This part carries the left half of a 630 kg robot cell. It joins the cabinet's thin floor to two levelling feet, and the cell is lifted by it when it is moved.

Datum: the cabinet's front face, its left side, and the shop floor.
- The cabinet floor is 3 mm sheet with its underside at 105 mm; the part is fixed under it.
- The cabinet is 1,065 mm deep, and nothing may stick out at front or back.
- Two M16 feet stand 140 mm from the side, at 50 and 1,000 mm from the front. Their stems reach 80 mm above the shop floor. Each stem turns in an M16 nut, which is welded on top of the wall that the stem passes through, and a lock nut tightens against that wall from below.
- Stay between 50 and 250 mm from the side; cable glands and screws lie beyond.
- Leave at least 40 mm underneath for a lifting toe.
- It carries 3.1 kN between the feet. A hard stop of the arm can pull one foot with 2.3 kN.
- 150 a year.

Between the cabinet floor at 105 mm and the lifting gap there are at most 65 mm of height. A closed tube makes the most of that, and a broad one spreads the load into thin sheet. I take rectangular S235 tube, 150 x 60 x 4 mm, sawn to length, drilled and welded on. The 2.3 kN pull bends its lower wall round one stem, which is still to be tested.

With all 3.1 kN midway between the feet, the bending stress is 3,100 x 950 / 4 ÷ 33,400 mm³ = 22 MPa. The underside is 45 mm above the floor.

The tube is 1,045 mm long and stops 10 mm short of the cabinet at each end. Two 17.5 mm holes clear the M16 stems. They go through the lower wall only, so the upper wall stays whole against the cabinet floor, and the stems end 21 mm below it. The holes lie 3 mm off the tube's middle line.

CAD program (CadQuery, mm):

```python
"""Left skid. x = 0 is the tube's middle, 143 mm from the cabinet's left side; y = 0 is the cabinet's front face; z = 0 is the tube's underside, 45 mm above the shop floor."""

import cadquery as cq

CLEARANCE = {3: 3.4, 4: 4.5, 5: 5.5, 6: 6.6, 8: 9, 10: 11, 16: 17.5}

CAB_DEEP = 1065
SKID, SKID_X, SKID_END = (150, 60, 4), (-337, 375), 10
FEET = [(-340, 50), (-340, 1000), (415, 70), (415, 1000)]


def skid_feet(k):
    return [(x - SKID_X[k], y) for x, y in FEET[2 * k:2 * k + 2]]


k = 0
wide, high, wall = SKID

bore = (
    cq.Workplane("XZ", origin=(0, 0, high / 2))
    .rect(wide - 2 * wall, high - 2 * wall)
    .extrude(-CAB_DEEP)
    .edges("|Y")
    .fillet(wall)
)

bar = (
    cq.Workplane("XZ", origin=(0, SKID_END, high / 2))
    .rect(wide, high)
    .extrude(-(CAB_DEEP - 2 * SKID_END))
    .edges("|Y")
    .fillet(2 * wall)
    .cut(bore)
)

feet = cq.Workplane("XY").pushPoints(skid_feet(k)).circle(CLEARANCE[16] / 2).extrude(wall)

result = bar.cut(feet)
```
